One side of a sliding splash cover runs on a roller along the rim of a grinder's tub. Two upright plates hold that roller; I need the outer one.

Take the front face of the cover's frame and the rim's top as datum. The roller is 40 mm across and turns on a sleeve 32 mm long, which also spaces the plates. Its axis is 30 mm ahead of the frame and 20 mm above the rim. An M6 screw comes through the inner plate and the sleeve and must be held here. The frame is 3 mm stainless sheet, starts 1 mm above the rim and ends flush with this plate's outer side, 4 mm outside the tub's wall.

If someone leans on the cover, the roller may take 200 N, shared by both plates. The roller must not wander off the rim. Spray and bare hands; 60 a year.

The space between wall and frame edge allows 3 mm of sheet with a 1 mm gap to the wall. In 304 it can be laser-cut, welded to the frame's front and passivated with it. The cut edges are drawn sharp; before welding they must be brushed round by 0.4 mm on both faces, as bare hands reach them.

The plate is 54 mm long and reaches 44 mm above the rim, so it covers the roller by 4 mm in front and on top and keeps fingers out of the nip from the side. The upper front corner is rounded to 14 mm for the hands.

It also hangs 16.5 mm below the rim's top. If the cover is pushed inward, the plate meets the tub's wall after 1 mm, before the roller can leave the rim.

The axle screw's thread is cut straight into the sheet, which saves a nut standing out at the side. Three turns of M6 are enough: 100 N over 3 x 6 mm is about 6 MPa.

The part in FreeCAD (millimetres):

```python
"""Outer cheek. x = 0 is the front face of the cover's frame, and the roller lies toward -x; y = 315 is the rim's top; z = 0 faces the tub's wall."""

import FreeCAD as App
import Part
from FreeCAD import Vector

TUB_H = 315
LIP = 12
COVER_T = 3
CHEEK_L = 54
CHEEK_TOP = 359
CHEEK_R = 14
ROLLER_D = 40
ROLLER_X = -30
ROLLER_AT = (ROLLER_X, TUB_H + ROLLER_D / 2)
KEEPER_NECK = 7
KEEPER_Z = TUB_H - LIP - 1 - KEEPER_NECK / 2


def cheek(low, axle_d):
    plate = Part.makeBox(CHEEK_L, CHEEK_TOP - low, COVER_T, Vector(-CHEEK_L, low, 0))
    for y, radius in ((CHEEK_TOP, CHEEK_R), (low, 3)):
        middle = Vector(-CHEEK_L, y, COVER_T / 2)
        corner = [e for e in plate.Edges if e.CenterOfMass.distanceToPoint(middle) < 0.01]
        plate = plate.makeFillet(radius, corner)
    axle = Part.makeCylinder(axle_d / 2, COVER_T + 2, Vector(*ROLLER_AT, -1))
    return plate.cut(axle)


result = cheek(KEEPER_Z, 6)
Part.show(result)
```
